A servo gearhead steers the drive wheel of a pallet truck through a ring gear. Design the pinion on the gearhead's shaft.

- Ring gear: 100 teeth, module 2.5, 20° involute, its teeth thinned by 0.15 mm for backlash. The axes are 150 mm apart.
- Shaft: Ø20, ending 39.5 mm below a Ø25 shoulder, with a 6 x 6 x 28 parallel key and an M6 thread in its end.
- The ring gear's teeth lie from 14 to 39 mm below that shoulder.
- Torque at the pinion: 40 N m rated, 80 N m peak, in both directions.
- Speed: up to 75 rpm, to and fro. The wheel turns 90° each way.
- Greased, indoors, with some floor dust.
- 300 a year.

At 150 mm between axes and module 2.5, a mate of 100 teeth leaves 20 for the pinion: 50 mm pitch diameter and 55 over the tips. I thin its teeth by 0.15 mm too.

At 80 N m the teeth carry 80/0.025 = 3.2 kN. Over the 25 mm in mesh, with a form factor of 0.32, that is 160 MPa at the root. 42CrMo4, bought tempered, carries this without hardening after cutting. The blank is turned, the bore reamed, the teeth hobbed and the keyway broached.

The teeth are 27 mm wide, 1 mm more than the ring gear's at each end, so small height errors cost no contact. Above them a plain hub of Ø36 runs up to the shaft's shoulder. It is smaller than the tooth roots, so the hob runs out freely.

The whole length is 40 mm, 0.5 more than the shaft. A washer and screw at the end therefore clamp the pinion against the shoulder.

The model, in FreeCAD:

```python
"""Pinion. z runs up from its lower face; the hub's end at z = 40 meets the shaft's shoulder."""

import math
import FreeCAD as App
import Part
from FreeCAD import Vector


def polar(radius, angle, centre=(0, 0)):
    return (centre[0] + radius * math.cos(math.radians(angle)), centre[1] + radius * math.sin(math.radians(angle)))


def bearing(a, b):
    return math.degrees(math.atan2(b[1] - a[1], b[0] - a[0]))


KEYWAY = {5: (3, 2.3), 6: (3.5, 2.8)}  # DIN 6885: depth in the shaft and in the hub
LEAD = 0.5
SIDES = (1, -1)  # a tooth's two flanks, the anticlockwise one first
MODULE = 2.5
PINION_TEETH = 20
BACKLASH = 0.15
PINION_FACE, PINION_L, PINION_HUB_D, PINION_BORE = 27, 40, 36, 20
PINION_SECTION = [
    (PINION_BORE / 2, 0, LEAD), (MODULE * (PINION_TEETH / 2 + 1), 0, 1), (MODULE * (PINION_TEETH / 2 + 1), PINION_FACE, 1),
    (PINION_HUB_D / 2, PINION_FACE), (PINION_HUB_D / 2, PINION_L, LEAD), (PINION_BORE / 2, PINION_L, LEAD),
]


def chamfered(points):
    """The corners (r, z) or (r, z, chamfer) of a turned section as plain points."""
    plain = []
    for before, point, after in zip(points[-1:] + points, points, points[1:] + points[:1]):
        plain += [polar(point[2], bearing(point, other), point) for other in (before, after)] if len(point) > 2 else [point]
    return plain


def lathe_section(points):
    corners = [Vector(r, 0, z) for r, z in chamfered(points)]
    return Part.Face(Part.makePolygon(corners + corners[:1]))


def gear_outline(teeth):
    """Involute teeth of 20 degrees, one of them on +x."""
    pitch = MODULE * teeth / 2
    base, tip, root = pitch * math.cos(math.radians(20)), pitch + MODULE, pitch - 1.25 * MODULE
    involute = lambda r: math.tan(math.acos(min(1, base / r))) - math.acos(min(1, base / r))
    half = lambda r: math.degrees((math.pi * MODULE / 2 - BACKLASH) / (2 * pitch) + involute(pitch) - involute(r))
    low, edges = max(base, root), []
    for k in range(teeth):
        flank = lambda way, r: Vector(*polar(r, 360 * k / teeth + way * half(r)), 0)
        for way in SIDES:
            edges.append(Part.Arc(*(flank(way, r) for r in (low, (low + tip) / 2, tip))).toShape())
            if root < low:
                edges.append(Part.makeLine(flank(way, root), flank(way, low)))
        next_root = Vector(*polar(root, 360 * (k + 1) / teeth - half(root)), 0)
        edges += [Part.makeLine(flank(-1, tip), flank(1, tip)), Part.makeLine(flank(1, root), next_root)]
    return Part.Face(Part.Wire(Part.sortEdges(edges)[0]))


# The turned blank's seam lies in a tooth gap and within the keyway's width
blank = lathe_section(PINION_SECTION).revolve(Vector(0, 0, 0), Vector(0, 0, 1), 360)
blank = blank.rotated(Vector(0, 0, 0), Vector(0, 0, 1), 180 / PINION_TEETH)
pinion = blank.common(gear_outline(PINION_TEETH).extrude(Vector(0, 0, PINION_L)))
pinion = pinion.cut(Part.makeBox(PINION_BORE / 2 + KEYWAY[6][1], 6, PINION_L, Vector(0, -3, 0)))

result = pinion
Part.show(result)
```
